Hold down a 3.2 kg battery in a buoy that gets thrown and may land upside down. Allow ten times its weight, 314 N, upward. Crews remove this piece by hand at each battery change.

Datum: the middle of the bay, z from the top of two ledges. These have M4 threads at x = ±51.5, y = 0, and reach out to x = ±63 or beyond. The screws are knurled thumb screws with heads of 16 mm. The battery's top is 4.2 mm below the ledges, and a foam pad 68 mm long lies on it. The battery's plug starts at y = 17 and its lifting bail at y = -18.

Above is a round opening of 150 mm, its edge between z = 32 and 36, and a lid at z = 39. The battery's frame should be steadied against that edge through rubber collars 4 mm thick and 8 mm high, which reach z = 36. The frame can sit up to 2 mm off centre. 400 a year.

This is a strap with turned-up ends: the strap presses on the pad, and the ends carry the rubber collars up to the opening. Aluminium 5052-H32 bends without cracking, and at 400 a year laser and brake need no tool.

The strap is 24 mm wide, so it passes between plug and bail, and 4 mm thick. Under 314 N each screw takes 157 N, and the bending moment at mid-span is 157 x 34.5 = 5,400 N mm. Over 64 mm³ that is 85 MPa, under half the yield.

The ends stand 139 mm apart over their outsides, so with 4 mm of rubber on each they just enter the 150 mm opening. They rise to z = 36, so they back the rubber over its full height and stay 3 mm under the lid. Ends that stop at z = 32, just where the edge begins, leave no metal behind the upper 4 mm of each collar. That is the part which meets the edge, and it can then fold inward instead of steadying the frame.

The two holes are 9 mm for M4 screws. The strap can shift 2.5 mm each way and centre itself in the opening before it is tightened. Even at full shift the 16 mm heads reach 1 mm past the far edge of the holes; ordinary M4 cap heads, of 7 mm, would slip through.

The model, in CadQuery:

```python
"""Battery clamp."""

import cadquery as cq

WALL = 4
SUMP = 90
BAY_FLOOR = WALL - SUMP
BOSS_H = 10
FRAME_Z = (BAY_FLOOR + BOSS_H, 90)
CLAMP_SCREW_X = 51.5
CLAMP_T, CLAMP_HALF, CLAMP_END, CLAMP_TOP, CLAMP_HOLE = 4, 12, 69.5, 126, 9  # its ends back the collars to their top, 3 under the hatch; it floats 2.5 each way on its screws

high = CLAMP_TOP - FRAME_Z[1]
inside = (
    cq.Workplane("XY", origin=(0, 0, CLAMP_T))
    .box(2 * (CLAMP_END - CLAMP_T), 2 * CLAMP_HALF, high - CLAMP_T, centered=(True, True, False))
    .edges("|Y and <Z")
    .fillet(CLAMP_T)
)
clamp = (
    cq.Workplane("XY")
    .box(2 * CLAMP_END, 2 * CLAMP_HALF, high, centered=(True, True, False))
    .edges("|Y and <Z")
    .fillet(2 * CLAMP_T)
    .cut(inside)
    .faces("<Z")
    .workplane(origin=(0, 0, 0))
    .rarray(2 * CLAMP_SCREW_X, 1, 2, 1)
    .hole(CLAMP_HOLE)
)

result = clamp
```
